Each jaw of a small gripper swings 15.3° on a pin held by two aluminium cheeks. Measure from the slot's middle plane.

The slot is 12.7 mm wide, and the cheeks' outer faces lie 12.7 mm to either side. The front cheek has a 4.98 mm hole right through. The rear cheek can be machined to suit your pin, but its outer face can't be reached once the gripper is mounted. The jaw between them is 12.4 mm wide, with a 5.02 mm hole before its hard coating.

The pin carries up to 420 N across its axis, greased, for 3 million cycles. Release-agent mist and damp reach it. It must not creep out, nothing may stand proud of the cheeks, and a fitter must be able to change a jaw from the front with a hand tool. Make 1,600 a year.

Because the pin must come out from the front only, it is a headless shoulder screw: a plain bearing length, an M3 end for the rear cheek, and a 2.5 mm hexagon socket in front. Thread locker keeps it from turning.

I make it of stainless 420, which resists damp and can be hardened. It is turned from bar, broached, hardened and ground to 4.96 mm, which leaves 0.02 mm of play in the cheeks.

As a beam across the slot, it sees 420 x 12.7 / 8 = 667 N mm on 12 mm³, or 56 MPa.

The plain part is 20.95 mm long and the threaded end 4.25 mm. Together they make 25.2 mm in a head 25.4 mm thick, so both ends lie just below the surface. The shoulder tapers from 4.5 mm to full size over 0.85 mm and finds the rear seat by itself. A relief behind the thread lets the shoulder seat fully.

The part in build123d (millimetres):

```python
"""Pivot pin. z = 0 is the shoulder, which seats in the rear cheek."""

from math import radians, tan
from build123d import *

HEAD_THICKNESS = 25.4
SLOT_WIDTH = 12.7
PIVOT_SEAT_DEPTH = 2  # the rear cheek carries the pin's full diameter
PIN_D, PIN_CHAMFER, PIN_RECESS = 4.96, 0.25, 0.1
PIN_THREAD_D = 3
PIN_THREAD_LENGTH = 4.25
PIN_SHOULDER_D, PIN_LEAD = 4.5, 0.85  # tapered lead-in
PIN_RELIEF_D, PIN_RELIEF_WIDTH, PIN_TIP_CHAMFER = 2.3, 1.1, 0.35
SOCKET_AF = 2.5  # for an ISO 2936 key
SOCKET_DEPTH, SOCKET_CORE_D, SOCKET_CORE_DEPTH = 2.5, 2.55, 3.2
DRILL_POINT = 118
PIVOT_SEAT_Y = SLOT_WIDTH / 2 + PIVOT_SEAT_DEPTH
PIN_LENGTH = HEAD_THICKNESS / 2 + PIVOT_SEAT_Y - PIN_RECESS


def corner(sketch, x, y):
    """The sketch's vertex at (x, y)."""
    return sketch.vertices().sort_by_distance((x, y, 0))[0]


with BuildPart() as pin:
    with BuildSketch(Plane.XZ) as section:
        Polygon(
            (0, -PIN_THREAD_LENGTH), (PIN_THREAD_D / 2, -PIN_THREAD_LENGTH), (PIN_THREAD_D / 2, -PIN_RELIEF_WIDTH),
            (PIN_RELIEF_D / 2, -PIN_RELIEF_WIDTH), (PIN_RELIEF_D / 2, 0), (PIN_SHOULDER_D / 2, 0), (PIN_D / 2, PIN_LEAD),
            (PIN_D / 2, PIN_LENGTH), (SOCKET_CORE_D / 2, PIN_LENGTH), (SOCKET_CORE_D / 2, PIN_LENGTH - SOCKET_CORE_DEPTH),
            (0, PIN_LENGTH - SOCKET_CORE_DEPTH - SOCKET_CORE_D / 2 / tan(radians(DRILL_POINT / 2))), align=None)
        chamfer(corner(section, PIN_THREAD_D / 2, -PIN_THREAD_LENGTH), PIN_TIP_CHAMFER)
        chamfer(corner(section, PIN_D / 2, PIN_LENGTH), PIN_CHAMFER)
    revolve(axis=Axis.Z)
    with BuildSketch(Plane.XY.offset(PIN_LENGTH)):
        RegularPolygon(SOCKET_AF / 2, 6, major_radius=False)
    extrude(amount=-SOCKET_DEPTH, mode=Mode.SUBTRACT)

result = pin.part
```
